This part is the fixed centre of a bench gauge. It carries the head of a loaded rifle cartridge while a finger rolls it.

Take the inner end of its barrel as datum. The barrel is a plain 20 mm bore in aluminium, running 42 mm back from there. The spindle's working face is set anywhere from 10 to 68 mm in front of the datum, and the bore should stay filled throughout. Case heads are 9 to 15 mm across. A spring presses the cartridge in with 12.6 N, and bullet straightening adds 31 N sideways at the head. That side force must not drive the cartridge out at friction 0.1. Nothing may touch the primer.

A brass wedge locks the spindle from below, 21 mm behind the datum, with up to 320 N. It must hold at any setting and leave no dents. Expect brass dust and oil. We need 4,000 a year.

The wedge bears on whatever length of the spindle happens to lie above it, so the outside is a plain cylinder without flats. Hardened shaft steel resists denting by the brass. It is turned, then ground to 19.96 mm, which slides in the 20 mm bore with 0.04 mm of play.

The length is 114 mm: 68 in front, 42 in the bore, and 4 to spare.

The head sits in a 45° cone, 16 mm wide at the face and 8 mm at the bottom, so heads from 9 to 15 mm touch only at their rim. At friction 0.1 the side force thrusts 31 × tan(22.5° − 5.7°) = 9 N, below the spring's 12.6 N. A 60° cone would give 14 N and let go.

Behind the cone an 8 mm bore goes on to 11 mm depth. The smallest head stops 8.5 mm deep, so its primer stays 2.5 mm clear. Both ends have 0.8 mm chamfers to enter the barrel.

CAD program (FreeCAD, mm):

```python
"""Case spindle. The cup's face is at z = 0."""

import FreeCAD as App
import Part
from FreeCAD import Vector
from math import radians, tan

CASE_BORE, PLAY, CASE_SPINDLE_L = 20, 0.04, 114
CASE_SPINDLE_CHAMFER = 0.8
CUP_ANGLE, CUP_D, CUP_FLOOR_D, CUP_L = 45, 16, 8, 11  # takes case heads of 8.5 to 15.5 mm
CUP_SLOPE = tan(radians(CUP_ANGLE / 2))

cup_cone = Part.makeCone(
    CUP_D / 2,
    CUP_FLOOR_D / 2,
    (CUP_D - CUP_FLOOR_D) / 2 / CUP_SLOPE,
    Vector(0, 0, 0),
    Vector(0, 0, -1),
)
cup_floor = Part.makeCylinder(CUP_FLOOR_D / 2, CUP_L, Vector(0, 0, -CUP_L))

spindle = Part.makeCylinder((CASE_BORE - PLAY) / 2, CASE_SPINDLE_L, Vector(0, 0, -CASE_SPINDLE_L))
rims = [e for e in spindle.Edges if isinstance(e.Curve, Part.Circle)]
spindle = spindle.makeChamfer(CASE_SPINDLE_CHAMFER, rims)
spindle = spindle.cut(cup_cone).cut(cup_floor)

result = spindle
Part.show(result)
```
